On each side of a robot joint, a bearing and an aluminium block share an 8 mm stainless shaft. With the bearing's outer face as zero, the block's face is at 30 mm. The block is fixed on the shaft, and its position scatters: the gap can be up to 0.3 mm too short or 0.55 mm too long.

Your part fills the gap and must clamp the bearing's inner ring with 250 N after everything else is fixed. It may touch the ring only inside 11.5 mm diameter. The block offers an M10 × 0.5 thread, 3.5 mm deep, around the shaft. A thin spanner can reach in from the side. The joint works indoors and stays bare. A robot has 12 places, so we need 120 a year.

A fixed length can't suit a gap that scatters by 0.85 mm, so this spacer is also a jack. It is 32.5 mm long: 30 mm fills the gap and 2.5 mm sits in the block's thread. Turned outward, it presses on the bearing. At the longest gap almost 2 mm of it still sits in the block, and at the shortest it sits 0.3 mm deeper.

The thread is cut over 4.5 mm of the 10 mm body. The wall beneath it is about 0.65 mm, and 250 N loads it with some 14 MPa. Stainless 303 needs no coating, which would clog so fine a thread.

At the bearing a 12.5 mm collar, 3 mm long, has two flats 11 mm apart for the spanner. Its 0.5 mm chamfer brings the contact face down to 11.5 mm. The 8.1 mm bore turns freely on the shaft.

The model, in OpenSCAD:

```openscad
// Outer spacer.

$fn = 96;

ROD_GAP = 100;
LEAD = 0.5;  // lead-in chamfer
BREAK = 0.3;  // edge break on small pieces
ARM_T = 19;
F698_FLANGE = 1.5;
SPACER_D = 10;
SPACER_COLLAR_D = 12.5;
SPACER_COLLAR_L = 3;
JACK_IN = 2.5;
JACK_AF = 11;
SPACER_BORE = 8.1;
BLOCK_L = 18;
BEARING_FACE = ARM_T / 2 + F698_FLANGE;
OUTER_SPACER_L = (ROD_GAP - BLOCK_L) / 2 - BEARING_FACE + JACK_IN;
eps = 0.01;

// The point at a distance from one point towards another.
function toward(from, to, distance) = from + (to - from) / norm(to - from) * distance;

// The (radius, z) points of a closed turned profile; a corner is [diameter, z] or [diameter, z, chamfer].
function outline(profile) =
    let (
        n = len(profile),
        corners = [for (c = profile) [c[0] / 2, c[1]]]
    )
    [
        for (k = [0 : n - 1])
            let (size = len(profile[k]) > 2 ? profile[k][2] : 0)
            each (size > 0
                ? [
                    toward(corners[k], corners[(k + n - 1) % n], size),
                    toward(corners[k], corners[(k + 1) % n], size)
                ]
                : [corners[k]])
    ];

// A turned piece about Z.
module turned(profile) {
    rotate_extrude()
        polygon(outline(profile));
}

OUTER_SPACER = [
    [SPACER_COLLAR_D, 0, LEAD],
    [SPACER_COLLAR_D, SPACER_COLLAR_L, BREAK],
    [SPACER_D, SPACER_COLLAR_L],
    [SPACER_D, OUTER_SPACER_L, BREAK],
    [SPACER_BORE, OUTER_SPACER_L, 0.2],
    [SPACER_BORE, 0, 0.2],
];

module spacer() {
    intersection() {
        turned(OUTER_SPACER);
        translate([-JACK_AF / 2, -(SPACER_COLLAR_D + 1) / 2, -eps])
            cube([JACK_AF, SPACER_COLLAR_D + 1, OUTER_SPACER_L + 2 * eps]);
    }
}

spacer();
```
